Needed: a small connector for the moving bridge of a construction-toy gantry. Four of them hold the motor towers to the side frames; a fifth is the treadle of a ball gate.

Take the corner hole as datum, with all holes parallel.
- In the bridge, pins of 4.9 mm with 6 mm collars enter at the corner, 24 mm above it and 8 mm to its side.
- The tower hangs forward and loads the top pin with about 12 N, up or down.
- As a treadle it is held by two pins, 16 and 24 mm from the corner along the same line, and a rubber fingertip presses near the corner with up to 5 N.
- It fills one 8 mm layer between flat neighbours on both sides.
- Indoor use, rebuilt often; 25,000 a year.

Both jobs fit one shape: a row of four holes at 8 mm, with a fifth beside the first. That saves a second mould. The hole 8 mm above the corner stays free.

The link is injection-moulded ABS, 31.4 x 15.4 mm and 7.8 mm thick, so it slips into an 8 mm layer with 0.2 mm to spare. Each hole has a counterbore of 6.2 x 0.8 mm at both faces, which sinks half a pin's collar and lets neighbours lie flat together.

Beside a hole 7.4 - 4.9 = 2.5 mm of width remains. Over the 6.2 mm between the counterbores, 12 N gives 12 / 15.5 = 0.8 MPa. The treadle's bending asks more: 5 N at 16 mm puts 80 N·mm on the section at the nearer pin, whose modulus is 6.2 x (7.4³ - 4.9³) / (6 x 7.4) = 40 mm³, and gives 2 MPa. ABS yields at about 40 MPa, so the pins set the size and strength does not. Waisted pockets between the holes, from both faces, keep thick lumps out of the moulding. The holes widen slightly from their middle, because the two mould halves core them.

CAD program (CadQuery, mm):

```python
"""L link, lying flat: the corner hole is at the origin, at mid-thickness; the row that stands upright in the bridge runs along +x, and the fifth hole is toward +y."""

import math
import cadquery as cq

PITCH, HALF = 8.0, 4.0
HOLE_D = 4.9
SEAT_D, SEAT_AT = 6.2, 3.1  # counterbore, and its floor from the middle of the beam
BEAM_W = 7.4
BEAM_T = 7.8
DRAFT = 0.7

HOLES = [(0, 0), (1, 0), (2, 0), (3, 0), (0, 1)]  # in pitches
MIDDLES = [(0.5, 0, 0), (1.5, 0, 0), (2.5, 0, 0), (0, 0.5, 90)]  # between neighbouring holes, and the turn about z


def outline(r):
    """The L around the hole centres, at a distance r from them."""
    c = r * math.sqrt(0.5)
    return (
        cq.Workplane("XY")
        .moveTo(-r, 0)
        .threePointArc((-c, -c), (0, -r))
        .lineTo(3 * PITCH, -r)
        .threePointArc((3 * PITCH + r, 0), (3 * PITCH, r))
        .lineTo(r, r)
        .lineTo(r, PITCH)
        .threePointArc((0, PITCH + r), (-r, PITCH))
        .close()
    )


def pin_hole():
    """The room of a pin hole with its counterbores; it is drafted from its middle."""
    r, seat = HOLE_D / 2, SEAT_D / 2
    waist = r + SEAT_AT * math.tan(math.radians(DRAFT))
    return (
        cq.Workplane("XZ")
        .polyline([
            (0, -HALF),
            (seat + 0.02, -HALF),
            (seat, -SEAT_AT),
            (waist, -SEAT_AT),
            (r, 0),
            (waist, SEAT_AT),
            (seat, SEAT_AT),
            (seat + 0.02, HALF),
            (0, HALF),
        ])
        .close()
        .revolve(360, (0, 0, 0), (0, 1, 0))
    )


def core_out():
    """The waisted pocket between two holes of a beam."""
    width = BEAM_W - 2.2
    flare = 2 * math.tan(math.radians(2))
    walls = (
        cq.Workplane("XY", origin=(0, 0, 1))
        .rarray(PITCH, 1, 2, 1)
        .circle(HOLE_D / 2 + 0.95)
        .extrude(SEAT_AT - 1)
    )
    mouth = (
        cq.Workplane("XY", origin=(0, 0, SEAT_AT))
        .rect(6, width)
        .workplane(offset=1)
        .rect(6 + flare, width + flare)
        .loft(ruled=True)
    )
    return (
        cq.Workplane("XY", origin=(0, 0, 1))
        .rect(3.6, width)
        .extrude(SEAT_AT - 1)
        .cut(walls)
        .union(mouth)
    )


# the inner corner is rounded by the draft in the upper half and stays sharp in the lower
upper = outline(BEAM_W / 2).extrude(BEAM_T / 2, taper=DRAFT)
rim = outline(BEAM_W / 2 - BEAM_T / 2 * math.tan(math.radians(DRAFT)))
lower = cq.Solid.makeLoft(
    [outline(BEAM_W / 2).val(), rim.val().translate(cq.Vector(0, 0, -BEAM_T / 2))], True
)
part = upper.union(cq.Workplane(obj=lower))

hole = pin_hole()
for i, j in HOLES:
    part = part.cut(hole.translate((i * PITCH, j * PITCH, 0)))

pocket = core_out()
for i, j, turn in MIDDLES:
    for flip in (0, 180):
        part = part.cut(
            pocket.rotate((0, 0, 0), (1, 0, 0), flip)
            .rotate((0, 0, 0), (0, 0, 1), turn)
            .translate((i * PITCH, j * PITCH, 0))
        )

result = part
```
